This part carries an immersion blender's blade on the end of its shaft and must let kitchen staff change the cutter with a 13 mm spanner. Heights count down from the large end of the shaft's cone, which narrows from 9 to 7.5 mm over 2 mm and is followed by a right-hand M8 x 1 stud, 10 mm long; a shaft seal, open round the 9 mm shaft, faces it from 2 mm above, and the top of the 1.5 mm thick blade lies 17 mm below. The blade has a 10.2 mm hole with two flats 7.7 mm apart and takes up to 0.72 Nm, turning clockwise seen from above at 10,000 rpm in hot food. Yearly need: 4,000, plus spares.

Drag on the blade turns the hub clockwise as seen from below, which tightens a right-hand thread, so running cannot loosen it. The part is turned from 304.

The hub seats on the shaft's cone, not on a flat shoulder. The cone centres the blade, and its contact, 38 mm² between 8 and 9 mm diameter, keeps food out of the thread. The thread is blind, with 4.6 mm of metal left under the drilled hole, rivet head included, so nothing enters from below either.

The body is 16 mm across. Two flats, 12.9 mm apart and 10 mm high, start right above the blade and take the 13 mm spanner. At the top the body flares to a 24 mm disc, 1.5 mm thick, which shields the seal's mouth and throws liquid outward.

Below, a spigot with two flats fits the blade's hole and drives it. Its end is riveted over to a 12.6 mm head, 1.3 mm high, so hub and blade are changed as one piece and no small screw can drop into the food.

The part in CadQuery (millimetres):

```python
"""Blade hub. Riveted over the blade. Seen from above it runs clockwise, which tightens it on the shaft.

The part's z counts up from the top of the blade, 17 mm below the large end of the shaft's cone.
FOOT_Z (the seal's face), SHAFT_Z (the cone's small end) and BLADE_Z (the blade's underside) count up from the floor under the upright blender.
"""

import cadquery as cq

FOOT_Z = 59
TRACK_D = 9
END_D = 7.5
CONE = 2
SLINGER_GAP = 2
SHAFT_Z = FOOT_Z - SLINGER_GAP - CONE
STUD_D = 8
BLADE_Z = 38.5
BLADE_T = 1.5
BOSS_D, SLINGER_D, SLINGER_T, BOSS_TAP, BOSS_DRILL = 16, 24, 1.5, 13.5, 15.2  # the blade's hub
SPANNER, SPANNER_LONG = 12.9, 10  # its flats, for a 13 mm spanner
RIVET_D, RIVET_FLATS, RIVET_HEAD, RIVET_HIGH = 10.2, 7.7, 12.6, 1.3


def turned(outline):
    """A body of revolution about z from its corners (r, z)."""
    return cq.Workplane("XZ").polyline(outline).close().revolve(360, (0, 0), (0, 1))


def two_flats():
    """The hub's spigot as riveted, when it fills the blade's hole; it is turned thinner, to enter the hole, and longer, to form the head."""
    flats = cq.Workplane("XY").rect(2 * RIVET_D, RIVET_FLATS).extrude(-BLADE_T)
    return cq.Workplane("XY").circle(RIVET_D / 2).extrude(-BLADE_T).intersect(flats)


BOSS_LONG = SHAFT_Z + CONE - BLADE_Z - BLADE_T
BOSS = [(BOSS_D / 2, 0), (BOSS_D / 2, BOSS_LONG - SLINGER_T - 3), (SLINGER_D / 2, BOSS_LONG - SLINGER_T), (SLINGER_D / 2, BOSS_LONG)]


def blade_boss():
    """The hub above the blade, with its spanner flats, the seat for the shaft's cone and the slinger that covers the seal."""
    seat = turned([
        (0, BOSS_LONG - CONE),
        (END_D / 2, BOSS_LONG - CONE),
        (TRACK_D / 2, BOSS_LONG),
        (0, BOSS_LONG),
    ])
    flats = (
        cq.Workplane("XY")
        .rarray(1, SPANNER + 4, 1, 2)
        .rect(BOSS_D, 4)
        .extrude(SPANNER_LONG)
    )
    return (
        turned([(0, 0), *BOSS, (0, BOSS_LONG)])
        .faces(">Z").workplane().hole(STUD_D, BOSS_TAP)  # M8 x 1
        .faces(">Z").workplane().hole(STUD_D - 1, BOSS_DRILL)
        .cut(seat)
        .cut(flats)
    )


rivet_head = turned([
    (0, -BLADE_T),
    (RIVET_HEAD / 2, -BLADE_T),
    (RIVET_HEAD / 2 - 0.6, -BLADE_T - RIVET_HIGH),
    (0, -BLADE_T - RIVET_HIGH),
])

result = blade_boss().union(two_flats()).union(rivet_head)
```
